- Seats a return filter on top of a hydraulic oil tank.
- Tank: the deck is 4 mm mild steel with a 110 mm opening, which is the datum's centre.
- Filter: its flange is 158 in diameter and 6 thick, with four 6.6 mm holes on a 140 circle. An O-ring, 116 inside and 3 thick, seals in a groove in the flange's underside.
- The filter body needs the full 110 opening.
- The filter comes out for every service, and the joint must not leak oil or let water in.
- Pressure: none to speak of; vibration from a diesel.
- Quantity: ten a year.

Tapping the deck itself fails twice: 4 mm is only four turns of M6, and the holes would open into the tank. A separate ring gives depth, and the deck covers the threads from below once the ring is welded on.

Covered is not yet sealed. A weld round the outside alone leaves the seam open at the bore: oil can creep between ring and deck to the screw holes, which lie outside the O-ring, and water can come in the same way. A plain bore has no room for a weld, because the filter needs the full 110. So the bore's lower edge has a chamfer of 3 mm at 45 degrees, which ends 9 mm short of the screw holes; the seam is welded there all round, as well as outside, and ground flush with the bore.

I make it 8 mm thick. An M6 x 12 screw through the 6 mm flange engages 6 mm, one diameter, and stops 2 mm short of the deck.

The bore is 110, as the filter needs. The O-ring's groove lies between 115 and 123, so the seal has flat metal on both sides, and the screw holes begin 5.5 mm outside it. The outside matches the flange at 158.

Mild steel S235 welds to the deck without fuss. The ring is laser cut, then chamfered, drilled and tapped while it is still loose and easy to clamp.

The model, in CadQuery:

```python
"""Filter ring. It is welded on the deck, which covers its threads from below.

z = 0 is the ring's top, where the filter's flange lies; the deck's upper face is at z = -8.
"""

import cadquery as cq

FACE = 8
FILTER_HOLE = 110
FILTER_FLANGE = (158, 6)
FILTER_CIRCLE = 140
SEAM = 3  # chamfer at the bore's lower edge, for a seal weld that is ground flush

result = (
    cq.Workplane("XY")
    .circle(FILTER_FLANGE[0] / 2)
    .circle(FILTER_HOLE / 2)
    .extrude(-FACE)
    .faces("<Z")
    .edges(cq.selectors.RadiusNthSelector(0))
    .chamfer(SEAM)
    .faces(">Z")
    .workplane(origin=(0, 0, 0))
    .polarArray(FILTER_CIRCLE / 2, 45, 360, 4)
    .hole(6)
)
```
